An idler shaft passes a robot's roll drive from one belt to the next, through the deck of the forearm. This part holds its bearings. Datum: shaft axis and deck top, millimetres.

- Deck: 6 thick, with a hole of 27 and two M3 threads at 23 on either side, square to the belts.
- Two flanged bearings: 8 x 19 x 6, flange 22 x 1.5, pressed in, flanges outward.
- Upper belt: 13.5 above the deck, pulling 56 N. Lower belt: 26.5 below, pulling 112 N the opposite way. Preload comes on top.
- Pulley above: underside at 9. Another belt passes 13.5 below the deck.
- Tension: 3 of travel along the belts.
- 100 a year.

The belts pull opposite ways on overhanging ends, so the bearings should stand as far apart as the height allows. A flange 7 mm thick lies on the deck, and a boss hangs 10 mm through it. With the bearing flanges the stack runs from 8.5 above to 11.5 below, inside both limits.

The bearing centres are then 14 mm apart. The lower one carries (112 x 32 + 56 x 8) / 14 = 288 N at peak, plus preload.

Both bearings share one through bore of 18.99 mm, milled in a single set-up so that they line up. Chamfers at both ends lead them in. The boss is 23 mm across, which leaves 2 mm of wall and 2 mm of play all round in the deck's hole. The two slots, 3.4 x 6.4 mm, use 1.5 mm of that each way.

The part in CadQuery (millimetres):

```python
"""Idler block."""

import cadquery as cq

CLEAR = {2: 2.4, 3: 3.4, 4: 4.5, 5: 5.5, 6: 6.6}
LEAD_IN = 0.5
BEARING_PRESS = 0.01
TENSION = 3
IDLER_FLANGE, IDLER_FLANGE_T, IDLER_D, IDLER_DROP, IDLER_BEARING = (25, 55), 7, 23, 10, (8, 19, 6)

IDLER_SLOTS = [(0, -23), (0, 23)]

IDLER_SEAT = IDLER_BEARING[1] - BEARING_PRESS

# flange with the boss below it
block = (
    cq.Workplane("XY")
    .rect(*IDLER_FLANGE)
    .extrude(IDLER_FLANGE_T)
    .edges("|Z")
    .fillet(3)
    .union(cq.Workplane("XY").circle(IDLER_D / 2).extrude(-IDLER_DROP))
)

# bearing bore with a lead-in at both ends
block = (
    block.faces(">Z")
    .workplane(origin=(0, 0, 0))
    .hole(IDLER_SEAT)
    .edges(cq.selectors.RadiusNthSelector(1))
    .chamfer(LEAD_IN)
)

# tension slots
block = (
    block.faces(">Z")
    .workplane(origin=(0, 0, 0))
    .pushPoints(IDLER_SLOTS)
    .slot2D(CLEAR[3] + TENSION, CLEAR[3])
    .cutThruAll()
)

result = block
```
